- Ties a string to the short end of a wooden lever.
- The lever is MDF, 18 mm wide and 9 mm thick. From its pivot, the end is 36 mm away; the string should pull at 28.5 mm, 4 mm to one side of the middle line and about 4 mm above the top face.
- Any hole should stay 5 mm from the lever's edges, and must not break through its underside.
- The string is 1.2 mm nylon twine in a loop. It runs mostly across the lever, at about 19° above the face at the start and about level with it in the catch.
- It pulls with 35 N at each start and up to 80 N when a falling cover is caught, some 200 times.
- Dry indoor use, one piece yearly.

A loop of twine wants a smooth, round bar to pull on, so I bend a U from 1.6 mm wire. The bend has 2.5 mm radius at the wire's middle, which puts the legs 5 mm apart and leaves an opening 3.4 mm wide for the loop. Along the lever the legs then stand 26 and 31 mm from the pivot, and the outer one is 5 mm from the end.

The crown's middle is 4 mm above the face, and the legs go 8 mm into the 9 mm board. They are glued into 1.7 mm holes, for at each start the string also lifts them with 35 × sin 19° = 11 N. In the catch all 80 N pull sideways, which is 160 N mm on each leg at the face: 160/0.40 = 400 MPa. Mild steel would bend, so the wire is stainless spring steel. It is cut off and bent round a pin in one move.

The part in CadQuery (millimetres):

```python
"""Staple. Has its origin in the middle of its crown; its legs stand along Y."""

import cadquery as cq

STAPLE_WIRE = 1.6
STAPLE_R = 2.5
STAPLE_PROUD, STAPLE_SUNK = 4, 8  # to the middle of its crown, and to its points

foot = -STAPLE_PROUD - STAPLE_SUNK
path = (
    cq.Workplane("YZ")
    .moveTo(-STAPLE_R, foot)
    .lineTo(-STAPLE_R, -STAPLE_R)
    .threePointArc((0, 0), (STAPLE_R, -STAPLE_R))
    .lineTo(STAPLE_R, foot)
)
staple = (
    cq.Workplane("XY", origin=(0, -STAPLE_R, foot))
    .circle(STAPLE_WIRE / 2)
    .sweep(path)
)

result = staple
```
